Design the cover that carries the control panel of our positioner's operator desk. The desk stands on a slim post with a small foot, so every gram up there counts.

The desk's lower half is a tray of 2 mm aluminium, 360 mm wide, with closed sides. Your part closes front, top and back. The front is 42 mm high, the top slopes up at 30 degrees for 168 mm, and the back is 126 high.

On the slope lies a 3 mm panel, 360 × 164 mm, held by six M4 screws from above. Counting from the middle and up the slope from the front edge, they are at 0 and ±171 mm, and at 9 and 154 mm. The screen and switches behind the panel need an opening from −157 to 157 and from 27 to 139 mm. The panel must come off without reaching inside. 20 a year.

Front, slope and back are three flat faces in a row, so one sheet with two bends makes them all. I take 2 mm aluminium 5052: it is a third of steel's weight at the top of a slim post, it folds well, and it can be welded to the aluminium tray. At 20 a year, laser and press brake need no tool of their own.

The slope has one large opening, 330 × 130 mm with 6 mm corners. It leaves at least 8 mm round the screen and switches, so a change of controls alters only the panel, not this part. The frame that remains still supports the panel along all four sides.

Two millimetres is too thin for a good M4 thread, and nobody can hold a loose nut inside. The six screw places are therefore 5.4 mm holes for pressed-in nuts. The bends have a 2 mm inner radius.

The part in build123d (millimetres):

```python
"""Desk hood. Drawn face down, with y up the slope."""

from math import cos, radians, sin
from build123d import *

def polar(radius, angle, centre=(0, 0)):
    return centre[0] + radius * cos(radians(angle)), centre[1] + radius * sin(radians(angle))


SHEET = 2
CLINCH_HOLE = 5.4
DESK_W = 360
DESK_SLOPE = 168
DESK_ANGLE = 30
DESK_FRONT = 42
FASCIA_SCREWS = [(x, y) for x in (-171, 0, 171) for y in (9, 154)]
SCREEN_AT = (-21, 83)


def folded(points, thickness, radius=0):
    """The section of a folded sheet whose outside runs anticlockwise through points; the inner radius is one thickness, unless it is given."""
    with BuildSketch() as section:
        with BuildLine():
            FilletPolyline(*points, radius=thickness + (radius or thickness))
            offset(amount=thickness, side=Side.LEFT)
        make_face()
    return section.sketch


back = DESK_FRONT + DESK_SLOPE * sin(radians(DESK_ANGLE))
with BuildPart() as hood:
    with BuildSketch(Plane.YZ):
        add(folded([polar(DESK_FRONT, 90 + DESK_ANGLE), (0, 0), (DESK_SLOPE, 0), polar(back, 90 + DESK_ANGLE, (DESK_SLOPE, 0))], SHEET))
    extrude(amount=DESK_W / 2, both=True)
    with BuildSketch():
        with Locations((0, SCREEN_AT[1] - 1)):
            RectangleRounded(DESK_W - 30, 130, 6)
        with Locations(*FASCIA_SCREWS):
            Circle(CLINCH_HOLE / 2)
    extrude(amount=SHEET, mode=Mode.SUBTRACT)

result = hood.part
```
